When a 690 V switch breaks a 63 A motor circuit, each contact draws an arc. Two plates beside every contact have to attract, split and cool it. Design that plate. It stands on a plane through the rotor's axis, 19° or 27° away from the fixed contact. Taking the axis and the pole's middle plane as datum, the housing holds it in slots 1.3 mm wide, which run from radius 20.95 to 30.05 mm and from 6.3 to 10.05 mm on both sides of the middle plane. The moving blades sweep through between the slots: up to 6.3 mm thick in all, centred on the middle plane, and reaching radius 26 mm. They must never touch a plate. The air is that of a control cabinet. We use 720,000 a year.

An arc is drawn toward iron, so the plate is mild steel, DC01, zinc plated against rust. A flat blank from 1.21 mm strip needs only one press stroke, which suits 720,000 a year.

It is a U, 20 x 9 mm, open toward the rotor. The notch is 11 mm wide and 5.8 mm deep. The blades pass with 2.3 mm of air on each side and 0.8 mm beyond their tips, and the iron around three sides pulls the arc into the notch.

The legs are 4.5 mm wide, of which 3.7 mm sits in the slots. The back is 3.2 mm, well over the strip's thickness, so it blanks without twisting. In its slots the plate has 0.05 mm to spare at each end and 0.09 mm in thickness, so it does not rattle far.

The outline is symmetrical, so a plate fits with either face forward.

CAD program (OpenSCAD, mm):

```openscad
// Arc plate. X runs along the rotor's axis from the pole's middle plane, Y outward from a radius of 21 mm.

$fn = 96;

ARC_T = 1.21;
CORNER_R = 0.6;
NOTCH_R = 2;

// A whole outline from the corners of its right half.
function mirrored(corners) = concat(
    corners,
    [for (i = [len(corners) - 1 : -1 : 0]) [-corners[i].x, corners[i].y]]
);

ARC_PLATE = mirrored([[5.5, 5.8], [5.5, 0], [10, 0], [10, 9]]);  // the blades sweep through its notch

// A face from corners, with its outer and inner corners rounded.
module outline(corners, outer_r, inner_r) {
    offset(r = outer_r) offset(delta = -outer_r)
        offset(r = -inner_r) offset(delta = inner_r)
            polygon(corners);
}

linear_extrude(height = ARC_T)
    outline(ARC_PLATE, CORNER_R, NOTCH_R);
```
